This part joins an actuator's hollow rod to the flange of a cardan joint. Datum: the rod's end face, on its axis.

- Rod: 35 mm outside, with an internal M24 x 1.5 thread 30 mm deep. An M4 set screw comes in from the side, 4.5 mm below the end face. At the same height, 60° round from it, a 4.2 mm hole takes the pin of a hook spanner.
- Cardan flange: 100 mm across, with a 57 x 2 mm pilot and six M6 screws on an 88 mm circle, which reach in 11.4 mm. Its face lies 24 mm above the rod's end.
- Thrust: up to 7.5 kN, push and pull. The screw drive also twists the rod with up to 7 N m, in both directions.
- It has to come off again for service of the rod seal.
- Dusty indoor air. 600 a year.

Push and pull take different paths. Push goes through a 36 mm hub that sits square on the rod's end. Pull goes through an M24 x 1.5 stud turned in one piece with the flange.

The stud is 27 mm long. Its first 8 mm is a plain neck, 21.7 mm across, where the rod's set screw bears. The screw thus secures the joint without bruising the thread, but it grips with only 2 x 0.15 x 2,500 N x 11 mm = 8 N m, hardly more than the twist. So the stud also goes in with medium threadlocker, which hand tools can undo, and is tightened to 60 N m while a hook spanner holds the rod. That presses the hub onto the rod with about 12.5 kN. At full pull 5 kN of it is left, whose friction on face and thread holds about 20 N m.

The neck is the stud's weakest section: (12,500 + 7,500) / 370 = 54 MPa at most. The flange is stressed harder, as pull bends it between the screws and the hub. Round the hub's edge, 113 mm long and 11.5 mm thick under the recess, that makes 7,500 x 26 / (113 x 11.5² / 6) = 78 MPa, well below the 300 MPa or so at which C45 yields.

The flange is 14 mm thick, so six threads go right through and the screws stay inside. A recess 57 mm wide and 2.5 mm deep centres the joint and clears its 2 mm pilot.

C45 suits the threads. All but the six holes is turned about one axis, which keeps pilot and stud true to each other. Blackening protects it.

The model, in CadQuery:

```python
"""Rod flange. Its underside lies at z = 0, and the rod's end face, the brief's datum, at z = -10."""

import cadquery as cq

LEAD_IN = 0.5
FLANGE_D = 100
FLANGE_PCD = 88
FLANGE_SCREW = 6
PILOT_D = 57
RECESS_H = 2.5
ROD_FLANGE_T = 14
STUB_NECK = 8
UNDERCUT = 2.3
ROD_HUB_D = 36
ROD_HUB_L = 10
STUB_D = 24
STUB_L = 27


def turned(points):
    """Revolves the (diameter, z) outline about z."""
    outline = [(d / 2, z) for d, z in points]
    return cq.Workplane("XZ").polyline(outline).close().revolve(360, (0, 0), (0, 1))


STUB_THREAD = (-ROD_HUB_L - STUB_L, -ROD_HUB_L - STUB_NECK)
ROD_HUB = [(ROD_HUB_D - 2 * LEAD_IN, -ROD_HUB_L), (ROD_HUB_D, LEAD_IN - ROD_HUB_L), (ROD_HUB_D, 0), (FLANGE_D - 2 * LEAD_IN, 0)]
# A seat with a lead-in
RECESS = [(PILOT_D + 2 * LEAD_IN, ROD_FLANGE_T), (PILOT_D, ROD_FLANGE_T - LEAD_IN),
          (PILOT_D, ROD_FLANGE_T - RECESS_H), (0, ROD_FLANGE_T - RECESS_H)]

tip, neck = STUB_THREAD
flange = turned([(0, tip), (STUB_D - 2, tip), (STUB_D, tip + 1), (STUB_D, neck), (STUB_D - UNDERCUT, neck), (STUB_D - UNDERCUT, -ROD_HUB_L), *ROD_HUB, (FLANGE_D, LEAD_IN),
                 (FLANGE_D, ROD_FLANGE_T - LEAD_IN), (FLANGE_D - 2 * LEAD_IN, ROD_FLANGE_T), *RECESS])
flange = (
    flange.faces(">Z").workplane(origin=(0, 0, 0))
    .polarArray(FLANGE_PCD / 2, 30, 360, 6)
    .hole(FLANGE_SCREW)
)

result = flange
```
